- Takes liquid out through the side wall of a drone's spray tank: a dip hose inside, a suction hose to the pump outside.
- Datum: the tank's outer face at the port.
- A rubber grommet sits in the wall. Its bore is 22 mm, from 2 mm outside the face to 6 mm inside.
- Both hoses are EPDM, 10 mm bore and 15 mm outside, held by 6 mm wide ear clips.
- Nobody can reach inside the tank, so the inner hose has to be on before this part goes in.
- The port lies in a round recess of 44 mm.
- Flow is 5 L/min under suction; the head of liquid is about 0.01 bar.
- Crop chemicals inside and out, and vibration. 60 a year.

The grommet's 22 mm bore lets the 15 mm hose and its clip through, so hose and spigot are joined on the bench and pushed in together. That settles the layout: a nipple at each end and a plug between them.

The plug is 22.6 mm, so the rubber is squeezed all round. It starts with a 3 mm cone to enter easily. A 30 mm flange, 2 mm thick, stops it against the grommet and fits the recess. Only the squeeze keeps it from pulling out, so the outer hose must not tug on it.

The nipples are 11 mm with an 11.6 mm barb at the tip, in a 10 mm hose, and the clips close behind the barbs. The bore is 7 mm, which leaves 2 mm of wall. 5 L/min runs through it at 2.2 m/s.

It is turned from HDPE bar, which resists the chemicals. A grooving blade cuts the shank behind each barb.

The model, in CadQuery:

```python
"""Outlet spigot. Takes the 10 mm suction hose outside, and the dip hose to the sump inside. It is pushed into a grommet that passes the dip hose and its clip, so both are fitted on the bench."""

import cadquery as cq

BARB_SEAT = 22
BARB_D = 11
BARB_L = 20

BARB_BORE = 7
PORT_LIP = 2
PORT_GRIP = 6
BARB_END = [(BARB_D - 1.5, 0), (BARB_D + 0.6, 4), (BARB_D, 4)]  # a barb, from the nipple's tip
BARB_OUTSIDE = [
    *[(d, s - BARB_L - PORT_GRIP) for d, s in BARB_END],
    (BARB_D, -PORT_GRIP - 3),
    (BARB_SEAT - 3, -PORT_GRIP - 3),
    (BARB_SEAT + 0.6, -PORT_GRIP),
    (BARB_SEAT + 0.6, PORT_LIP),
    (30, PORT_LIP),
    (30, PORT_LIP + 2),
    (BARB_D, PORT_LIP + 2),
    *[(d, BARB_L - s) for d, s in BARB_END[::-1]],
]


def turned(points):
    """Revolves a half section of (diameter, place along the axis)."""
    return (
        cq.Workplane("XZ")
        .polyline([(d / 2, s) for d, s in points])
        .close()
        .revolve(360, (0, 0), (0, 1))
    )


spigot = turned([(BARB_BORE, -BARB_L - PORT_GRIP), *BARB_OUTSIDE, (BARB_BORE, BARB_L)])

result = spigot
```
